- Turns a second sensor magnet in a robot joint, so that two magnets together give the output's angle at power-up.
- Driven by a brass pinion on the rotor: 20 teeth, module 0.5, 3 mm wide, up to 3,180 rpm. The rotor makes 7.75 turns for one of the output.
- The distance from the rotor's axis is free, between 11 and 15 mm.
- Datum: the magnet's face, flush with the pinion's end. The magnet is 6 × 2 mm.
- Ball bearing 3 × 7 × 3 mm, from 3.4 to 6.4 mm behind the datum; only its inner ring (4.3 mm outside) may be touched. Another 0.5 mm is free behind it.
- No load beyond friction. It runs dry beside a circuit board, so it must shed no metal.
- Make 1,500 a year.

The tooth count decides whether the angle is unique. With 31 teeth against 20 there is no common factor, so the pair repeats only after 31 rotor turns. That is 31 / 7.75 = 4 output turns exactly, so even a repeat points to the same output angle. Thirty teeth would repeat after three rotor turns. The axes come to lie 12.75 mm apart.

At the wheel, any two of the 31 rotor turns differ by at least 360 / 31 = 11.6°. Backlash of 0.05 mm on each gear adds up to 0.7°, which can't confuse them.

Acetal runs dry on brass and sheds no metal. At this volume the wheel is turned from rod and hobbed, without a mould. The magnet is pressed into a 5.9 mm pocket. Behind the teeth a 4.2 mm collar meets only the bearing's inner ring, then a 3.02 mm stub passes through it. The stub's end is heat-staked into a 3.8 mm head, so no screw or clip is needed.

The model, in build123d:

```python
"""Encoder wheel. Of acetal, so that it runs dry on the brass pinion and sheds no metal; its stub is heat-staked over the bearing.
Drawn as staked. It is turned with a plain stub, 3.02 across, that stands 0.63 out of the bearing and gives the head its material.
Origin: the magnet's face"""

import math
from build123d import *

PRESS_SMALL = 0.02
WHEEL_BEARING = (3, 7, 3)
MODULE, PRESSURE_ANGLE = 0.5, 20
WHEEL_TEETH = 31
ENCODER_W = 3
ENCODER_BACKLASH = 0.05
WHEEL_COLLAR_D = 4.2
WHEEL_COLLAR = 0.4
WHEEL_HEAD_D, WHEEL_HEAD, ACETAL_PRESS = 3.8, 0.4, 0.1
DIPOLE_D = 6
DIPOLE_T = 2
WHEEL_JOURNAL, WHEEL_POCKET = WHEEL_BEARING[0] + PRESS_SMALL, DIPOLE_D - ACETAL_PRESS
UP = (Align.CENTER, Align.CENTER, Align.MIN)


def polar(radius, angle):
    return radius * math.cos(math.radians(angle)), radius * math.sin(math.radians(angle))


def chamfered(corners):
    """(diameter, z) corners; one with a third number gives the two ends of a chamfer of that size."""
    points = []
    for k, (d, z, *size) in enumerate(corners):
        if not size:
            points.append((d, z))
            continue
        for other in (corners[k - 1], corners[(k + 1) % len(corners)]):
            part = size[0] / math.hypot((other[0] - d) / 2, other[1] - z)
            points.append((d + (other[0] - d) * part, z + (other[1] - z) * part))
    return points


def section(*corners):
    """Half the section of a round piece, to revolve about Z."""
    with BuildSketch(Plane.XZ) as half:
        with BuildLine():
            Polyline([(d / 2, z) for d, z in chamfered(corners)], close=True)
        make_face()
    return half.sketch


def tip_d(teeth, shift=0):
    return MODULE * (teeth + 2 + 2 * shift)


def involute(teeth, backlash, shift=0, inner=None, outer=None):
    """An involute outline with a tooth on +x. For inner teeth it is the room between them, with a negative backlash."""
    pressure = math.radians(PRESSURE_ANGLE)
    outer = (outer or tip_d(teeth, shift)) / 2
    inner = (inner or tip_d(teeth, shift) - 4.5 * MODULE) / 2
    base = MODULE * teeth / 2 * math.cos(pressure)
    at_base = (math.pi / 2 + 2 * shift * math.tan(pressure) - backlash / MODULE) / teeth + math.tan(pressure) - pressure
    first, last = (math.sqrt(max(r / base, 1) ** 2 - 1) for r in (inner, outer))
    rolls = [first + (last - first) * k / 4 for k in range(5)]
    flank = [(base * math.hypot(1, t), math.degrees(at_base - t + math.atan(t))) for t in rolls]
    foot, tip, step = flank[0][1], flank[-1][1], 360 / teeth
    with BuildSketch() as gear:
        with BuildLine():
            for middle in (k * step for k in range(teeth)):
                for side in (-1, 1):
                    Spline([polar(r, middle + side * half) for r, half in flank])
                    if inner < base:
                        Line(polar(inner, middle + side * foot), polar(base, middle + side * foot))
                CenterArc((0, 0), outer, middle - tip, 2 * tip)
                CenterArc((0, 0), inner, middle + foot, step - 2 * foot)
        make_face()
    return gear.sketch


head_d = WHEEL_HEAD_D

shoulder = ENCODER_W + WHEEL_COLLAR
neck = shoulder + WHEEL_BEARING[2]
with BuildPart() as wheel:
    extrude(involute(WHEEL_TEETH, ENCODER_BACKLASH), ENCODER_W)
    revolve(section(
        (0, ENCODER_W), (WHEEL_COLLAR_D, ENCODER_W), (WHEEL_COLLAR_D, shoulder), (WHEEL_JOURNAL, shoulder), (WHEEL_JOURNAL, neck), (0, neck)), Axis.Z)
    with Locations((0, 0, neck)):
        Cylinder(head_d / 2, WHEEL_HEAD * (WHEEL_HEAD_D / head_d) ** 2, align=UP)
    Cylinder(WHEEL_POCKET / 2, DIPOLE_T, align=UP, mode=Mode.SUBTRACT)

result = wheel.part
```
